Each end of a drone's two landing skids needs a foot that meets the ground first.

1. The skid is a sawn aluminium tube, 30 mm outside, with a raw edge and an open end.
2. A metal sleeve 36 mm across sits on the tube, 145 mm from its end. On flat ground it must not touch.
3. A hard landing can put 800 N on one foot.
4. Dealers replace worn feet by hand, without glue, and may put them on at any angle.
5. Concrete, wet grass, sun, 0 to 45 °C.
6. 800 a year.

The foot has to grip, cushion and stretch over a tube, so it is rubber. EPDM stands sun and weather. At 800 a year a simple compression mould with a core pin is enough, parted at the mouth.

The bore is 29.4 mm, 0.6 under the tube, and 37 mm deep; that squeeze holds it without glue. The closed end is 5 mm thick and covers the raw edge.

Outside it is 40 mm across, which keeps the 36 mm sleeve 2 mm off flat ground. Twelve shallow grooves run along it for grip. They are 1.25 mm deep and narrow, so the foot stands at practically the same height whichever way it was pushed on. The closed end is bevelled by 2 mm.

The part in CadQuery (millimetres):

```python
"""Skid cap."""

import cadquery as cq

SKID_Z = 20
SKID_D = 30
SKID_CAP_L, SKID_CAP_END, SKID_CAP_RIBS = 42, 5, 12


def skid_cap_body():
    grooves = (
        cq.Workplane("XY")
        .polarArray(SKID_Z + 0.75, 15, 360, SKID_CAP_RIBS)
        .circle(4 / 2)
        .extrude(SKID_CAP_L)
    )
    return (
        cq.Workplane("XY")
        .circle(SKID_Z)
        .extrude(SKID_CAP_L)
        .faces(">Z")
        .edges()
        .chamfer(2)
        .cut(grooves)
    )


def make_skid_cap():
    bore = cq.Workplane("XY").circle((SKID_D - 0.6) / 2).extrude(SKID_CAP_L - SKID_CAP_END)
    return skid_cap_body().cut(bore)


result = make_skid_cap()
```
